- Fine adjustment of an underwater vehicle's pitch, in steps of 2° or less.
- The vehicle weighs 40 kg, with its centre of gravity 9 mm below its centre of buoyancy. The shims sit 0.8 m ahead of that.
- They go on two M5 studs, 24 either side of the middle and 44 below the hull's axis, in front of thicker weights.
- Room: inside a 144 mm bore on the axis. A sonar 56 across lies on the axis just ahead.
- Flooded with sea water, which must drain along the bottom.
- Changed by hand on the quay with the studs in place.
- Five a vehicle, 60 a year.

One step may add only a few grams, because the vehicle's righting moment is small. A 0.5 mm sheet of 316 in the shape of a low segment weighs about 15 g, or 13 g in water. At 0.8 m, against 40 kg x 9 mm, it tips the vehicle by 13 x 0.8 / 360 = 0.029 rad, about 1.7°.

The segment has a radius of 70, which leaves 2 mm in the bore. Its straight top lies 29 below the axis, 1 mm under the sonar, so the weight sits as low as it can.

Two 6 mm holes slip easily over the M5 studs. A notch of 5 mm radius at the bottom lets water past, and the top corners are rounded by 4 for the hands. The laser cuts it all in one pass, and 316 needs no coating if it is rinsed with fresh water after use.

CAD program (OpenSCAD, mm):

```openscad
// Trim shim.

$fn = 96;

RING_BORE_R = 70;
LIMBER_R = 5;
SHIM_T = 0.5;
WEIGHT_R = 70;
WEIGHT_TOP = -29;
WEIGHT_STUD = [24, -44];
WEIGHT_HOLES = [for (side = [-1, 1]) [side * WEIGHT_STUD[0], WEIGHT_STUD[1]]];
r = WEIGHT_R;
top = WEIGHT_TOP;
thickness = SHIM_T;
holes = WEIGHT_HOLES;
corner_r = 4;
stud_hole_r = 3;

// Circular segment below the top edge, with rounded corners
module segment() {
    offset(r = corner_r)
        difference() {
            circle(r - corner_r, $fn = 360);
            translate([-1.5 * r, top - corner_r])
                square(3 * r);
        }
}

module outline() {
    difference() {
        segment();
        for (p = holes)
            translate(p)
                circle(stud_hole_r);
        translate([0, -r])
            circle(r - RING_BORE_R + LIMBER_R);
    }
}

linear_extrude(height = thickness)
    outline();
```
